The cold-water tank of a laser's chiller holds 11 litres of deionised water, and this part closes its floor and one long side, without leaks or rust, in 400 tanks a year. Taken from the middle of the floor's underside at the tank's rear end, the two end plates stand at 0 and 320 mm along the tank; the outer faces of the long sides are 100 mm to either side, the opposite one being a separate plate that stands on the floor; and a flat rim lies on top at 233 mm height. A hose outlet with a 21 mm spigot is sealed into the floor 20 mm from the rear end, on the middle line, foam lies against the outside, and an overfilled tank stands 220 mm deep before it spills.

Every seam of a water tank is a possible leak, so I fold floor and side from one sheet and save the long weld between them. The part is an L of 1.5 mm 304, 320 mm long, 200 wide and 233 high, laser-cut, bent once with 1.5 mm inside radius, TIG-welded to its neighbours and passivated.

The opposite side is left to its own plate. Folded up as well, a 233 mm side on a 200 mm floor would swing into the press brake's punch or upper beam.

Stainless steel needs no coating that could flake into the laser's water. Its thickness is ample: with 220 mm of water the pressure at the floor is 0.0022 N/mm², and a strip of the side held at floor and rim sees 0.0022 x 220² / 15.6 / (1.5² / 6) = 18 MPa.

The outlet's hole is 21.2 mm, which centres the spigot for welding. The upper edge is plain and square, so that the rim sits on it all along.

CAD program (OpenSCAD, mm):

```openscad
// Tank shell. Floor and near side.

$fn = 96;

WALL = 1.5;
TANK_X = [80, 400];
TANK_W = 200;
TANK_Z = [245, 480];
TANK_L = TANK_X[1] - TANK_X[0];
TANK_H = TANK_Z[1] - TANK_Z[0];
RIM_T = 2;
BOSS_PILOT = 21;
TANK_OUTLET_X = 100;

half = TANK_W / 2;

// Points along an arc, from one angle to another.
function arc(centre, r, from, to, steps = $fn / 4) =
    [for (i = [0 : steps])
        let (a = from + (to - from) * i / steps)
        centre + r * [cos(a), sin(a)]];

// Round hole through the sheet that lies at z = 0.
module pierce(d, at) {
    translate([at[0], at[1], -3])
        cylinder(d = d, h = 6);
}

// Floor and near side in section, with a bend of inner radius WALL.
module folded_profile() {
    top = TANK_H - RIM_T;
    bend = [-half + 2 * WALL, 2 * WALL];
    polygon(concat(
        [[half, 0]],
        arc(bend, 2 * WALL, 270, 180),
        [[-half, top], [-half + WALL, top]],
        arc(bend, WALL, 180, 270),
        [[half, WALL]]
    ));
}

difference() {
    rotate([90, 0, 90])
        linear_extrude(TANK_L)
            folded_profile();
    pierce(BOSS_PILOT + 0.2, [TANK_OUTLET_X - TANK_X[0], 0]);
}
```
